A drone's propeller blades fold on an M8 bolt between two hub plates that stand 17 mm apart. Your part goes between bolt and blade.

The blade is glass-filled nylon, 15 mm thick at the root, with a 16 mm hole. A 1 mm friction washer with a 16.2 mm hole lies on each side of it. At 2,900 rpm the blade pulls outward with 7.4 kN. It swings only by hand, 90° each way, with the rotor stopped, and tightening the bolt's nut must set how stiffly it swings without ever crushing the root. Rain and pesticide reach the joint. 24,000 are needed each year.

On the bare bolt, 7.4 kN would press the nylon with 7,400 / (8 x 15) = 62 MPa. A bush 15.8 mm thick halves that to 31 MPa, and gives the blade a smooth surface to turn on.

The length settles the friction. Blade and washers fill the 17 mm gap, and the bush is 16.8 mm long. The nut can therefore squeeze the washers by 0.2 mm, then the plates meet steel and the root is safe.

Stainless 303 resists the spray and cuts freely, so the bush is turned from bar and parted off in one chucking. The 8.2 mm bore slips over the bolt, and a 0.4 mm chamfer leads one end into the blade.

The part in build123d (millimetres):

```python
"""Blade bush."""

from build123d import *

CUT = Mode.SUBTRACT
HUB_GAP = 17
BUSH_D = 16
BUSH_BORE = 8.2


def level(z):
    return Plane.XY.offset(z)


def discs(plane, d, points=((0, 0),)):
    with BuildSketch(plane) as sketch:
        with Locations(*points):
            Circle(d / 2)
    return sketch.sketch


def rim(part, axis=Axis.Z, end=-1):
    """The outer edges of the last (or first) face along an axis."""
    return part.faces().sort_by(axis)[end].outer_wire().edges()


def sleeve(outside, bore, length):
    with BuildPart() as turned:
        extrude(discs(level(0), outside), length)
        chamfer(rim(turned), 0.4)
        extrude(discs(level(0), bore), length, mode=CUT)
    return turned.part


BLADE_BUSH = (BUSH_D - 0.2, BUSH_BORE, HUB_GAP - 0.2)  # short, so that the nut sets the blade's friction

result = sleeve(*BLADE_BUSH)
```
